The upper frame plate of a delivery robot ties four uprights together and carries cargo tub, lid hinges and roof. 60 a year, under the lid, damp.

Datum: robot's centre, x to the right as seen from the front, y rearward.
- Side panels' inner faces: ends radius 890 mm, crowns at y ±355; sides radius 4490, crowns at x ±270; corners 90.
- Tub: 436 x 370 outside, corners 63, centred at y 108; its 476 x 410 flange rests on the plate, M4 at x ±232, y 3 and 213.
- Uprights, M5: (±225, -280), (±246, 190).
- Roof posts, M5: (±57, -255), (0, -187), (±172, -150).
- Hinge brackets, M4: 10 either side of x ±110, y -141 and -122.
- Lid drive at x -110: a 28 wide fork, whose pin reaches from x -127.5 to -93.5 and can shift 0.6 sideways, passes at y -245 to -190, a 9.5 mm crank from there to -144.
- Satellite aerial, 56 x 60, at (-176, -250), M4 34 either side in x; needs metal beneath.
- Side panels' lugs, M4: (±90.5, ±335.7), (±252.8, ±149.2).
- Lid latch, M4: (-62, 326), (-36, 326), (21, 319), (21, 333); the lid's striker needs a 31 x 19 opening at (0, 331.5).
- Cables, in grommets for 40 mm holes: (0, -245), (162, -220), (±222, -180).

A separate frame takes the drive's force; its struts are screwed on through the plate, M5, at (-146, -129) and (-36, -129).

One flat plate places all these neighbours in a single cut, so their positions don't depend on assembly. I laser-cut it from 3.04 mm 6061-T6 aluminium and powder coat it. The metal also gives the aerial its ground plane, which a plastic frame wouldn't.

The outline stays 1 mm inside the panels. The tub's opening is 448 x 382 mm: 6 mm clear of the tub, and 14 mm under its flange on every side. About 44 mm of plate remains beside the tub, enough for the rear uprights' screws.

The lid drive gets a stepped slot, 38 mm wide for the fork and 11.5 mm for the crank, so that solid plate stays under the hinge bracket's screws. The fork's pin sets the 38 mm: its tip stands 17.5 mm from the slot's middle, and hinge and fork can shift 0.6 mm sideways. A 36 mm slot would leave the tip only 0.5 mm; 38 mm leaves 1.5 mm. Tub and aerial are screwed from above, so their holes are 5.4 mm for pressed-in M4 nuts.

CAD program (CadQuery, mm):

```python
"""Top ring."""

from math import asin, degrees, radians, tan
import cadquery as cq

SHEET = 3.04
CHEEK_T = 7.94
WALL = 3  # formed panels
SEAM_GASKET_T = 1.2
CLEAR = {3: 3.4, 4: 4.5, 5: 5.5, 6: 6.6}  # ISO 273 medium
CLINCH = {4: (5.4, 7.9, 2), 5: (6.4, 8.7, 2)}  # shank, body, height
CLEVIS_W = 28
GROMMET_HOLE = 40
UNIT_EAR = 6
HALF_W, HALF_L = 280, 365
BOW_R, SIDE_R, CORNER_R = 900, 4500, 100
WAIST_Z = 360
SHELL_TOP = 695
SHELL_LEAN = 1.2
SHELL_LUG_H = 13
SHELL_LUG_REACH = 15
RING_TOP = SHELL_TOP - SEAM_GASKET_T / 2
RING_Z = RING_TOP - SHEET
UPRIGHTS = [(s * x, y) for x, y in ((225, -280), (246, 190)) for s in (-1, 1)]
TUB = (430, 364)
TUB_Y = 108
TUB_R = 60
TUB_SCREWS = [(s * (TUB[0] / 2 + 17), TUB_Y + y) for s in (-1, 1) for y in (-105, 105)]
LIDAR_Y = -245
PLINTH_SCREWS = [(-57, -10), (57, -10), (0, 58)]
ROOF_SCREWS = [(-172, -150), (172, -150)]
ROOF_POSTS = [(x, LIDAR_Y + y) for x, y in PLINTH_SCREWS] + ROOF_SCREWS
STOP_AT = (162, -220)
AERIAL, AERIAL_AT = (56, 60, 20), (-176, -250)  # under the plastic roof; the top ring is its ground plane
HINGE_X = 110
HINGE_Y = -144
CHEEK_X = (CLEVIS_W - CHEEK_T) / 2
CHEEK_SCREWS = (3, 22)
YOKE_Y = -129
STRUTS = [(-146, YOKE_Y), (-36, YOKE_Y)]
LATCH_Y = 326
BEARER_X = 17
BEARER_SCREWS = [(BEARER_X + CHEEK_T / 2, LATCH_Y + y) for y in (-7, 7)]
LATCH_SCREWS = [(-62, LATCH_Y), (-36, LATCH_Y)]
STRIKER_WAY, STRIKER_WAY_Y = (31, 19), LATCH_Y + 5.5


def shift(y):
    return cq.Location((0, y, 0))


def spin(angle):
    return cq.Location((0, 0, 0), (0, 0, 1), angle)


def end_wall(x, turn=0):
    """The place on the front (turn 180: rear) of the body's outline, with y pointing inward."""
    return spin(turn) * shift(BOW_R - HALF_L) * spin(degrees(asin(x / BOW_R))) * shift(-BOW_R)


def side_wall(side, y):
    return spin(90 * side) * shift(SIDE_R - HALF_W) * spin(degrees(asin(side * y / SIDE_R))) * shift(-SIDE_R)


def round_the_body(x, y):
    """Two places on each of the front, rear, right and left walls."""
    return [end_wall(s * x, turn) for turn in (0, 180) for s in (-1, 1)] + [side_wall(side, s * y) for side in (1, -1) for s in (-1, 1)]


def shell_inset(z, wall=0):
    return (z - WAIST_Z) * tan(radians(SHELL_LEAN)) + wall


def spots(places):
    return [p.toTuple()[0][:2] for p in places]


def ears(size, centre=(0, 0)):
    """The two screws of a bought box."""
    return [(centre[0] + s * (size[0] / 2 + UNIT_EAR), centre[1]) for s in (-1, 1)]


HEAD_LUGS = [p * shift(shell_inset(RING_Z - SHELL_LUG_H, WALL) + SHELL_LUG_REACH) for p in round_the_body(93, 150)]
AERIAL_SCREWS = ears(AERIAL, AERIAL_AT)
HINGE_CHEEK_SCREWS = [(x + s * CHEEK_X, HINGE_Y + y) for x in (-HINGE_X, HINGE_X) for s in (-1, 1) for y in CHEEK_SCREWS]
EDGE_GROMMETS = [(222, -180), (-222, -180)]
RING_GROMMETS = [(0, LIDAR_Y), STOP_AT, *EDGE_GROMMETS]


def plan(inset):
    """The body's outline seen from above."""
    outline = cq.Sketch().rect(3 * HALF_W, 3 * HALF_L)
    for s in (-1, 1):
        outline = outline.push([(0, s * (BOW_R - HALF_L))]).circle(BOW_R - inset, mode="i")
        side = cq.Location((s * (SIDE_R - HALF_W), 0, 0), (0, 0, 1), 90)
        outline = outline.push([side]).circle(SIDE_R - inset, mode="i")
    return outline.reset().vertices().fillet(CORNER_R - inset).reset()


def window(width, length, radius, x, y):
    """A block with rounded corners, to cut an opening through the sheet."""
    return (
        cq.Workplane("XY")
        .box(width, length, SHEET, centered=(True, True, False))
        .edges("|Z")
        .fillet(radius)
        .translate((x, y, 0))
    )


def crank_way():
    """Where the actuator's fork and the crank swing through."""
    fork = window(CLEVIS_W + 10, 64, 3, -HINGE_X, HINGE_Y - 74)  # the fork's pin reaches 17.5 from the middle, and shifts 0.6
    return fork.union(window(11.5, 50, 1, -HINGE_X, HINGE_Y - 22))


def pierce(body, d, places):
    """Round holes through the sheet."""
    return body.faces(">Z").workplane(origin=(0, 0, 0)).pushPoints(places).hole(d)


ring = (
    cq.Workplane("XY")
    .placeSketch(plan(shell_inset(RING_TOP, WALL) + 1))
    .extrude(SHEET)
    .cut(window(TUB[0] + 2 * WALL + 12, TUB[1] + 2 * WALL + 12, TUB_R + WALL + 6, 0, TUB_Y))
    .cut(crank_way())
    .cut(window(*STRIKER_WAY, 1, 0, STRIKER_WAY_Y))
)
ring = pierce(ring, GROMMET_HOLE, RING_GROMMETS)
ring = pierce(ring, CLEAR[5], UPRIGHTS + STRUTS + ROOF_POSTS)
ring = pierce(ring, CLEAR[4], spots(HEAD_LUGS) + HINGE_CHEEK_SCREWS + LATCH_SCREWS + BEARER_SCREWS)
ring = pierce(ring, CLINCH[4][0], TUB_SCREWS + AERIAL_SCREWS)

result = ring
```
